We need a removable cover for an opening in the back of an outdoor hood. The datum is on the rear panel's outer face, in the middle of the opening's width and level with the roof panel's upper face; the rear panel's own top edge lies 3 mm lower.

The opening is 621 wide, reaches 268 down and is open at the top. M4 nuts sit behind the panel at ±317.5 (21, 148 and 275 down) and at ±63.5 and ±190.5 (275 down). Two more, in a folded lip that crosses the top of the opening, are at ±124, 12 down. The lip belongs to a separately mounted piece, so its height can vary a little.

Folded strips lie on the panel from ±324.6 outward. A wall rail starts 310 down. The house wall is 3.42 mm from the panel face, and screw heads are 2.2 mm high.

Rain must stay out, and the fans can pull about 300 Pa. The hood's roof has the same opening and the same ten nuts; the cover should fit there too. The lipped piece then takes the cover's place on the back, and its lip crosses the roof's opening. Quantity: 1,500 a year.

The wall settles the thickness: 3.42 − 2.2 leaves 1.22 mm under the screw heads, so the cover is flat 1.21 mm sheet with no folds. Heads end up level with the wall face, without margin. I choose 304 for the weather, laser or turret cut.

Suction presses it onto the panel and the lip with 300 × 0.621 × 0.268 = 50 N, so the screws carry none of it.

At 648 × 283 mm it laps the opening by 13.5 mm at each side and 15 mm below, and clears the folded strips by 0.6 mm.

The screw holes are upright slots, 8 × 5 mm. An M4 screw can move 2 mm up or down in them and 0.5 mm sideways, which takes up the height error between the panel's nuts and those in the lip. The ten outer slots follow the common pattern, so the cover also fits the roof.

Bare metal joints wouldn't keep rain out. 300 Pa lifts water 300 / (1000 × 9.81) = 0.031 m, or 31 mm, and the lap below is only 15 mm; at the top, water runs down into the joint by itself. The 7.6 mm screw heads don't quite cover the 8 mm slots either. So once the cover is screwed on, all four edges are sealed with neutral-cure silicone, and so is the rim of every screw head, over the ends of its slot. At the sides the silicone fills the 0.6 mm gaps down to the panel. It stays lower than the screw heads, and none goes under the cover, where it would push the heads past the wall face. To take the cover off, cut the silicone; put on fresh when the cover goes back, there or on the roof.

CAD program (FreeCAD, mm):

```python
"""Blank plate. Once it is screwed on, its edges and screw heads are sealed with neutral-cure silicone."""

import FreeCAD as App
import Part
from FreeCAD import Vector

SIDES = (1, -1)
T = 1.21
WIDE_SLOT = (8, 5)
PLATE_W = 648
PLATE_D = 283
PLATE_PITCH = 127
LIP_SCREWS = [(s * 124, -12) for s in SIDES]
SCREW_X, SCREW_Y = 2.5 * PLATE_PITCH, -275
PLATE_SCREWS = [(PLATE_PITCH * (i - 2.5), SCREW_Y) for i in range(6)] + [(s * SCREW_X, SCREW_Y + PLATE_PITCH * i) for s in SIDES for i in (1, 2)]


def slot(x, y):
    """A cutter for one slot, long in Y, that passes right through the plate."""
    length, width = WIDE_SLOT
    r = width / 2
    h = length / 2 - r
    z = -1
    a = Vector(x + r, y + h, z)
    b = Vector(x - r, y + h, z)
    c = Vector(x - r, y - h, z)
    d = Vector(x + r, y - h, z)
    outline = Part.Wire([
        Part.Arc(a, Vector(x, y + h + r, z), b).toShape(),
        Part.LineSegment(b, c).toShape(),
        Part.Arc(c, Vector(x, y - h - r, z), d).toShape(),
        Part.LineSegment(d, a).toShape(),
    ])
    return Part.Face(outline).extrude(Vector(0, 0, T + 2))


def plate():
    """The outline and the ten slots that fit the opening in the back or the one in the roof."""
    blank = Part.makeBox(PLATE_W, PLATE_D, T, Vector(-PLATE_W / 2, -PLATE_D, 0))
    corners = [e for e in blank.Edges if abs(e.Vertexes[0].Z - e.Vertexes[1].Z) > T / 2]
    return blank.makeFillet(1, corners).cut([slot(x, y) for x, y in PLATE_SCREWS])


result = plate().cut([slot(x, y) for x, y in LIP_SCREWS])
Part.show(result)
```
